On a water cannon this pipe is both the waterway and the arm from the tilt spindle to the nozzle; 800 are needed a year. With x to the right along the tilt axis and y along the jet, the spindle's flange face stands at x 24 with a 50 mm bore, a 63 mm socket 3 mm deep with a 55 x 2 mm O-ring in its floor, four M8 threads on an 86 mm circle at 45 degrees and a 6 mm dowel on a 76 mm circle, 30 degrees above y, reaching x 36; the nozzle's 82 mm flange meets it at y 164 on a jet line at x 7, with a 57.9 mm spigot 6 mm long, a 58 x 2 mm O-ring, and, on a 72 mm circle, four M5 at 45 degrees and a 4 mm dowel at the top. A 16 mm actuator rod pulls up to 450 N on an M6 pin at y 111, 61 mm above the jet, and the pipe sees 12 bar, 235 N of jet reaction and 58 N m, outdoors.

The spindle faces right at x 24, yet the jet must leave forward at x 7, so one elbow cannot do it. The pipe runs right, turns back through 180 degrees, then turns 90 degrees forward, all at 43 mm radius. Such tight curves suit a casting: A356, gravity die cast round a sand core, with milled joints and powder coat.

The bore stays 50 mm. With 63 mm outside the wall is 6.5 mm, or 1.2 x 25 / 6.5 = 4.6 MPa at 12 bar where the pipe is straight. On the inside of the curves, where the bore is 18 mm and the middle of the wall 14.75 mm from the curve's centre, it is 1.2 x (43² - 18²) / (2 x 14.75 x 6.5) = 9.5 MPa, which A356 bears easily. At the spindle, a 62.94 mm spigot enters the socket, and four ears are spot faced to 14 mm thickness for the M8 screws.

The outlet has a 58 mm recess, 6.1 mm deep, so the nozzle's flange closes metal to metal before its spigot touches bottom. The O-ring lies in a step at the recess's mouth.

A slotted lug on the pipe holds the rod between two 5.8 mm cheeks. The pin presses on them with 450 / (2 x 5.8 x 6) = 6.5 MPa.

The part in CadQuery (millimetres):

```python
"""Return bend."""

from math import acos, cos, radians, sin, sqrt, tan
import cadquery as cq

TILT_WORM_X = -16
WATERWAY = 50
CH = 0.5  # lead-ins and broken edges
CAST_DRAFT = 1
SLOPE = tan(radians(CAST_DRAFT))
SEAM_W, SEAM_H = 1.2, 0.35  # the dies' parting line on the pipes
CLEAR = {3: 3.4, 4: 4.5, 5: 5.5, 6: 6.6, 8: 9}
RING_Z0 = -40
SPIGOT_D, SPIGOT_DEPTH = 63, 3
SPIGOT_R = SPIGOT_D / 2 - 0.03
SEAT_Z = RING_Z0 + SPIGOT_DEPTH
RING_PCD = 86  # four M8, tightened to 6 N m only: they draw the flange onto the spigot, across a gap, and a dowel takes the torque
PIN_D = 6
PIN_PRESS = 0.02
PIN_PLAY = 0.1
PIN_PCD = 76
DOWEL_ANGLE = 150
BEND_D, BEND_R, BEND_LOOP_X, JET_X = 63, 43, 56, 7
BEND_FACE_X = TILT_WORM_X - SEAT_Z
BEND_FLANGE_X, BEND_BACK_X, BEND_FLANGE_D, EAR_R, BEND_EDGE_R = 25, 41, 76, 8, 1.5
EAR_SEAT_X, EAR_CUTTER, EAR_CUTTER_PCD = 39, 40, 111  # the ears' backs are drafted, and spot faced for the screws
BEND_COLLAR_D, BEND_COLLAR_X = 68, 54
BEND_DOWEL_DEPTH = 11.5
OUTLET_D, OUTLET_Y, OUTLET_END, OUTLET_PCD = 82, 152, 164, 72  # the nozzle's flange; four M5 draw it shut, metal to metal
OUTLET_NECK_Y = OUTLET_Y - 6
OUTLET_BORE, OUTLET_DEPTH = 58, 6.1  # centres the nozzle's spigot, which stops 0.1 short of its floor
OUTLET_GROOVE = (63.4, 1.5)  # diameter and depth for O-ring 58 x 2, squeezed 25 %
OUTLET_PIN_D = 4
OUTLET_PIN_DEPTH = 7
PIN_Y, PIN_Z, LUG_L, LUG_W, LUG_TOP, LUG_FLOOR, LUG_SLOT = 111, 61, 18, 28, 69, 51, 16.4
PIN_HOLE = 6.2


def around(diameter, count, start=0):
    """Points evenly spaced on a circle."""
    return [(diameter / 2 * cos(radians(start + 360 * k / count)), diameter / 2 * sin(radians(start + 360 * k / count))) for k in range(count)]


RING_HOLES = around(RING_PCD, 4, 45)
OUTLET_HOLES, OUTLET_DOWEL = around(OUTLET_PCD, 4, 45), (OUTLET_PCD / 2, 0)


def meeting(start, end, centre, radius):
    """The point where the line from start to end enters a circle."""
    start, end, centre = cq.Vector(*start), cq.Vector(*end), cq.Vector(*centre)
    way = (end - start).normalized()
    along = (centre - start).dot(way)
    off = (centre - start).cross(way).Length
    point = start + way * (along - sqrt(radius**2 - off**2))
    return point.x, point.y


def outline(points, low, high, radius):
    """A sketch through corners, those between low and high rounded."""
    corners = cq.selectors.BoxSelector((*low, -1), (*high, 1))
    return cq.Sketch().polygon([*points, points[0]]).vertices(corners).fillet(radius)


def pin_hole(diameter, depth, place, way):
    """The cutter of a hole with a lead-in."""
    place, way = cq.Vector(*place), cq.Vector(*way)
    lead_in = cq.Solid.makeCone(diameter / 2 + CH, diameter / 2, CH, place, way)
    return cq.Workplane(obj=cq.Solid.makeCylinder(diameter / 2, depth, place, way)).union(cq.Workplane(obj=lead_in))


def seam(diameter, x, length):
    """The parting line on both sides of a straight piece."""
    r = diameter / 2
    return (
        cq.Workplane("YZ", origin=(x, 0, 0))
        .polyline([(r + SEAM_H, 0), (r - SEAM_H, SEAM_W), (r - SEAM_H, -SEAM_W)])
        .close()
        .extrude(length)
        .mirror("XZ", union=True)
    )


def rim_of(part, axis, station):
    """The outer edges of a part's flat faces at a station along an axis."""
    k = "XYZ".index(axis)
    faces = [f for f in part.faces("|" + axis).vals() if abs(f.Center().toTuple()[k] - station) < 0.01]
    return part.newObject([edge for face in faces for edge in face.outerWire().Edges()])


BEND_DOWEL = around(PIN_PCD, 1, 180 - DOWEL_ANGLE)[0]  # y and z
BEND_FLANGE_SIDE = RING_HOLES[0][0] + EAR_R + 0.6  # at the parting line


def bend_pipe(diameter, start, end, parted=False):
    r = diameter / 2
    path = (
        cq.Workplane("XY")
        .moveTo(start, 0)
        .lineTo(BEND_LOOP_X, 0)
        .threePointArc((BEND_LOOP_X + BEND_R, BEND_R), (BEND_LOOP_X, 2 * BEND_R))
        .lineTo(JET_X + BEND_R, 2 * BEND_R)
        .tangentArcPoint((JET_X, 3 * BEND_R), relative=False)
        .lineTo(JET_X, end)
    )
    section = cq.Workplane("YZ", origin=(start, 0, 0))
    if parted:
        x, y = meeting((r + SEAM_H, 0), (r - SEAM_H, SEAM_W), (0, 0), r)
        section = (
            section.moveTo(r + SEAM_H, 0)
            .lineTo(x, y)
            .threePointArc((0, r), (-x, y))
            .lineTo(-r - SEAM_H, 0)
            .lineTo(-x, -y)
            .threePointArc((0, -r), (x, -y))
            .close()
        )
    else:
        section = section.circle(r)
    return section.sweep(path, transition="transformed")


def bend_flange(end):
    """The upper half of the eared flange, as far back as end."""
    ear, r, ring, blend = RING_HOLES[0][0], BEND_FLANGE_D / 2, RING_PCD / 2, 3
    side_x, side_y = meeting((BEND_FLANGE_SIDE, 0), (ear + EAR_R - 0.01, ear), (ear, ear), EAR_R)
    tip = ear + EAR_R * cos(radians(45))
    # the hollow between ear and disc touches both
    angle = radians(45) + acos((ring**2 + (r + blend) ** 2 - (EAR_R + blend) ** 2) / (2 * ring * (r + blend)))
    disc_x, disc_y = r * cos(angle), r * sin(angle)
    share = EAR_R / (EAR_R + blend)
    ear_x = ear + ((r + blend) * cos(angle) - ear) * share
    ear_y = ear + ((r + blend) * sin(angle) - ear) * share
    return (
        cq.Workplane("YZ", origin=(BEND_FLANGE_X, 0, 0))
        .moveTo(BEND_FLANGE_SIDE, 0)
        .lineTo(side_x, side_y)
        .threePointArc((tip, tip), (ear_x, ear_y))
        .tangentArcPoint((disc_x, disc_y), relative=False)
        .threePointArc((0, r), (-disc_x, disc_y))
        .tangentArcPoint((-ear_x, ear_y), relative=False)
        .threePointArc((-tip, tip), (-side_x, side_y))
        .lineTo(-BEND_FLANGE_SIDE, 0)
        .close()
        .extrude(end - BEND_FLANGE_X)
    )


def bend_body():
    """The return bend before it is bored."""
    spigot, collar, rim = SPIGOT_R, BEND_COLLAR_D / 2, OUTLET_D / 2
    # its back is drafted up and down from the parting
    behind = (
        cq.Workplane("XZ")
        .polyline([(BEND_BACK_X + SLOPE, -1), (BEND_BACK_X + BEND_R, -1), (BEND_BACK_X + BEND_R, BEND_R), (BEND_BACK_X - BEND_R * SLOPE, BEND_R)])
        .close()
        .extrude(BEND_R, both=True)
    )
    plate = (
        bend_flange(BEND_BACK_X + 1)
        .cut(behind)
        .faces(">X")
        .edges("not <Z")
        .fillet(BEND_EDGE_R)
        .mirror("XY", union=True)
    )
    neck = cq.Workplane("XY").placeSketch(
        outline(
            [(BEND_FACE_X, 0), (BEND_FACE_X, spigot - CH), (BEND_FACE_X + CH, spigot), (BEND_FLANGE_X + 1, spigot), (BEND_FLANGE_X + 1, collar + 2.2), (BEND_BACK_X - 0.8, collar + 2.2),
             (BEND_BACK_X + 0.5, collar), (BEND_COLLAR_X - 1, collar), (BEND_COLLAR_X + 1.5, BEND_D / 2 - 0.5), (BEND_COLLAR_X + 1.5, 0)],
            (BEND_BACK_X, collar - 1), (BEND_COLLAR_X, collar + 1), 2,
        )
    ).revolve(360, (0, 0, 0), (1, 0, 0))
    outlet = cq.Workplane("ZY", origin=(JET_X, 0, 0)).placeSketch(
        outline(
            [(0, OUTLET_NECK_Y), (BEND_D / 2, OUTLET_NECK_Y), (BEND_D / 2, OUTLET_Y - 1.5), (rim, OUTLET_Y), (rim, OUTLET_END - CH), (rim - CH, OUTLET_END), (0, OUTLET_END)],
            (BEND_D / 2 - 1, OUTLET_Y - 2), (rim + 1, OUTLET_Y + 1), 2,
        )
    ).revolve(360, (0, 0, 0), (0, 1, 0))
    lug = (
        cq.Workplane(cq.Plane((JET_X, PIN_Y, LUG_TOP), (1, 0, 0), (0, 0, -1)))
        .placeSketch(cq.Sketch().rect(LUG_W + 1.5, LUG_L - 1).vertices().fillet(2))
        .extrude(LUG_TOP - BEND_D / 6, taper=-1.5)
    )
    lug_root = cq.selectors.BoxSelector(
        (JET_X - LUG_W / 2 - 3, PIN_Y - LUG_L / 2 - 2, 0),
        (JET_X + LUG_W / 2 + 3, PIN_Y + LUG_L / 2 + 2, BEND_D / 2 + 1),
        boundingbox=True,
    )
    return (
        bend_pipe(BEND_D, BEND_BACK_X - 2, OUTLET_NECK_Y, parted=True)
        .union(plate)
        .union(neck)
        .union(outlet)
        .union(lug)
        .edges(lug_root)
        .fillet(2)
        .union(seam(BEND_COLLAR_D, BEND_BACK_X, BEND_COLLAR_X - 2 - BEND_BACK_X))
        .union(seam(2 * BEND_FLANGE_SIDE, BEND_FLANGE_X, BEND_BACK_X - BEND_FLANGE_X - BEND_EDGE_R))
    )


bend = bend_body().cut(bend_pipe(WATERWAY, BEND_FACE_X - 1, OUTLET_END + 1))
bend = bend.cut(
    cq.Workplane("YZ", origin=(BEND_FLANGE_X, 0, 0))
    .pushPoints(RING_HOLES)
    .circle(CLEAR[8] / 2)
    .extrude(BEND_BACK_X - BEND_FLANGE_X)
)

# the seats of the screws, their outer edges broken
ears = bend_flange(EAR_SEAT_X).faces(">X").edges("not <Z").chamfer(CH).mirror("XY", union=True)
seats = (
    cq.Workplane("YZ", origin=(EAR_SEAT_X - 2 * CH, 0, 0))
    .pushPoints(around(EAR_CUTTER_PCD, 4, 45))
    .circle(EAR_CUTTER / 2)
    .extrude(BEND_BACK_X - EAR_SEAT_X + 4 * CH)
    .cut(ears)
)
bend = bend.cut(seats)
bend = bend.cut(pin_hole(PIN_D + PIN_PLAY, BEND_DOWEL_DEPTH, (BEND_FLANGE_X, *BEND_DOWEL), (1, 0, 0)))

lug_floor = cq.Workplane("XY", origin=(JET_X, PIN_Y, LUG_FLOOR))
bend = bend.cut(lug_floor.box(LUG_SLOT, 2 * LUG_L, 2 * LUG_L, centered=(True, True, False)))
bend = bend.cut(
    cq.Workplane("XY", origin=(JET_X, PIN_Y, LUG_FLOOR))
    .rarray(LUG_W + 4, 1, 2, 1)
    .box(4, 2 * LUG_L, 2 * LUG_L, centered=(True, True, False))
)
bend = bend.cut(cq.Workplane("YZ", origin=(JET_X, PIN_Y, PIN_Z)).circle(PIN_HOLE / 2).extrude(LUG_W, both=True))

outlet_face = cq.Workplane("XZ", origin=(JET_X, OUTLET_END, 0))
bend = bend.cut(outlet_face.circle(OUTLET_GROOVE[0] / 2).extrude(OUTLET_GROOVE[1]))
bend = bend.cut(pin_hole(OUTLET_BORE, OUTLET_DEPTH - OUTLET_GROOVE[1], (JET_X, OUTLET_END - OUTLET_GROOVE[1], 0), (0, -1, 0)))
bend = bend.cut(
    cq.Workplane("XZ", origin=(JET_X, OUTLET_END, 0))
    .pushPoints(OUTLET_HOLES)
    .circle(5 / 2)
    .extrude(OUTLET_END - OUTLET_NECK_Y)
)
bend = bend.cut(
    pin_hole(OUTLET_PIN_D - PIN_PRESS, OUTLET_PIN_DEPTH + 1, (JET_X + OUTLET_DOWEL[1], OUTLET_END, OUTLET_DOWEL[0]), (0, -1, 0))
)

bend = rim_of(bend, "X", BEND_FLANGE_X).chamfer(CH)
bend = rim_of(bend, "Z", LUG_TOP).chamfer(CH)

result = bend
```
